A mower's cutting deck hangs on two arms that must rise together. One actuator moves both, through the shaft-like part wanted here.

- It turns on a fixed rod of 13.95 mm diameter between two walls, 346 mm apart.
- Flanged plastic bushes, 14 × 16 × 12 mm with a flange of 22 × 1 mm, run on the rod at both ends.
- The arms are 4 mm plates, 110 mm long, with their inner faces 160 mm either side of the middle.
- A pair of 61 mm crank plates, 21.5 mm apart, sits 77 mm to one side of the middle. Arms and cranks are welded on, with eyes cut to suit.
- The actuator can stall at 500 N on the cranks.
- Motion: 24 degrees each way, slowly, among damp clippings.

One goes into each of 500 machines a year.

The stalled actuator twists the part with 500 N × 61 mm = 30.5 N m. If the far arm took all of this, the deck should still stay nearly level, so stiffness matters more than strength.

A 20 × 2.5 mm tube in S235 twists about 0.5 degrees over the 239 mm to that arm, which is 0.9 mm at the arm's end. The shear stress is 33 MPa at the thinnest section, where the bush is seated.

The 15 mm bore leaves 0.5 mm around the rod, so only the bushes touch it. Their seats are 16 mm wide and 13 mm deep. They are reamed after arms and cranks are welded on, because the heat would distort finished seats.

The tube is sawn to 342.8 mm. With a bush flange at each end, 0.6 mm remains to each wall.

The part in FreeCAD (millimetres):

```python
"""Rocker tube."""

import FreeCAD as App
import Part
from FreeCAD import Vector

HALF, WALL = 176, 3  # middle to the outside of a side wall; its thickness
INNER = HALF - WALL
TUBE_D, TUBE_WALL, TUBE_HALF = 20, 2.5, INNER - 1.6
TUBE_SEAT, TUBE_SEAT_L = 16, 13  # reamed for the bushes

bottom = Vector(0, 0, -TUBE_HALF)
top = Vector(0, 0, TUBE_HALF)

tube = Part.makeCylinder(TUBE_D / 2, 2 * TUBE_HALF, bottom)
bore = Part.makeCylinder(TUBE_D / 2 - TUBE_WALL, 2 * TUBE_HALF, bottom)
tube = tube.cut(bore)
for end, inward in ((bottom, Vector(0, 0, 1)), (top, Vector(0, 0, -1))):
    tube = tube.cut(Part.makeCylinder(TUBE_SEAT / 2, TUBE_SEAT_L, end, inward))

result = tube.removeSplitter()
Part.show(result)
```
